- Carries one side of a tilting robot wrist in its fork, and houses the bearings of a drive shaft on the same axis.
- Datum: the wrist's flat ear face, outward positive. The ear has a 27 mm bore and four M3 threads on a 35 mm circle, at 60, 120, 240 and 300°.
- The bore may lie 0.05 mm off the fork's axis.
- The fork's ball bearing, 50 x 65 x 7, lies from 4 to 11. Its outer ring has no shoulder in the fork.
- Two shaft bearings, 10 x 22 x 6, lie from -1 to 5 and from 8 to 14.
- A pulley turns from 12.5 outward. A recess in its back, 29 across, reaches to 14.3.
- Radial load about 300 N, and a belt pull of about 100 N on the shaft.
- 600 a year.

Apart from the screw holes, everything here is round and on one axis, so I turn it from C45, with both bearing fits in one piece. The outside is a 50 mm journal, k5 for the fork bearing's inner ring. A 54 mm collar at 11 keeps that ring from moving outward.

Inside, a rib of 19 bore and 3 mm width parts the two shaft bearings. Their seats are 22.02, so the thin outer rings slide in with retaining compound and keep their clearance.

The spigot toward the wrist is 26.9 in the 27 bore. That 0.1 of play lets the trunnion find the fork's axis before its screws are tightened. The four M3 heads are sunk 3 mm, to end level with the collar at 12, which leaves 0.5 to the pulley. Only a 27 mm boss goes further, to 14. It holds the outer shaft bearing inside the pulley's recess.

CAD program (FreeCAD, mm):

```python
"""Trunnion."""

import math
import FreeCAD as App
import Part
from FreeCAD import Vector

CLEARANCE = 3.4  # M3
SINK = 6
BONDED_PLAY = 0.02  # the thin outer rings slide into their seats with retaining compound, and so keep their clearance
JOURNAL_PRESS = 0.008


def polar(r, angle):
    return r * math.cos(math.radians(angle)), r * math.sin(math.radians(angle))


def broken(profile):
    """A half section of (diameter, z) corners; a third number chamfers that corner."""
    out = []
    for before, here, after in zip([profile[-1], *profile], profile, [*profile[1:], profile[0]]):
        if len(here) == 2:
            out.append(here)
            continue
        for other in (before, after):
            step = here[2] / math.hypot((other[0] - here[0]) / 2, other[1] - here[1])
            out.append((here[0] + (other[0] - here[0]) * step, here[1] + (other[1] - here[1]) * step))
    return out


def half_section(profile):
    """The face that a round piece is revolved from, about Z."""
    points = [Vector(d / 2, 0, z) for d, z in broken(profile)]
    return Part.Face(Part.makePolygon([*points, points[0]]))


FORK_BEARING = (50, 65, 7)
INPUT_BEARING = (10, 22, 6)
TRUNNION_PILOT, TRUNNION_PLAY = 27, 0.1  # the trunnion finds the fork's axis before its screws are tightened
INPUT_SEAT = INPUT_BEARING[1] + BONDED_PLAY
FORK_JOURNAL = FORK_BEARING[0] + JOURNAL_PRESS
TRUNNION = [(INPUT_SEAT, -2, 0.3), (TRUNNION_PILOT - TRUNNION_PLAY, -2, 0.3), (TRUNNION_PILOT - TRUNNION_PLAY, 0), (FORK_JOURNAL, 0, 0.5), (FORK_JOURNAL, 11), (54, 11), (54, 12, 0.3), (TRUNNION_PILOT, 12), (TRUNNION_PILOT, 14, 0.3),
            (INPUT_SEAT, 14, 0.3), (INPUT_SEAT, 8), (19, 8), (19, 5), (INPUT_SEAT, 5)]
GRIP = 9  # the screw heads bear at this height

TRUNNION_HOLES = []
for a in (60, 120, 240, 300):
    x, y = polar(17.5, a)
    TRUNNION_HOLES.append(Part.makeCylinder(CLEARANCE / 2, GRIP + 2, Vector(x, y, -1)))
    TRUNNION_HOLES.append(Part.makeCylinder(SINK / 2, 4, Vector(x, y, GRIP)))

body = half_section(TRUNNION).revolve(Vector(0, 0, 0), Vector(0, 0, 1), 360)
result = body.cut(TRUNNION_HOLES).removeSplitter()
Part.show(result)
```
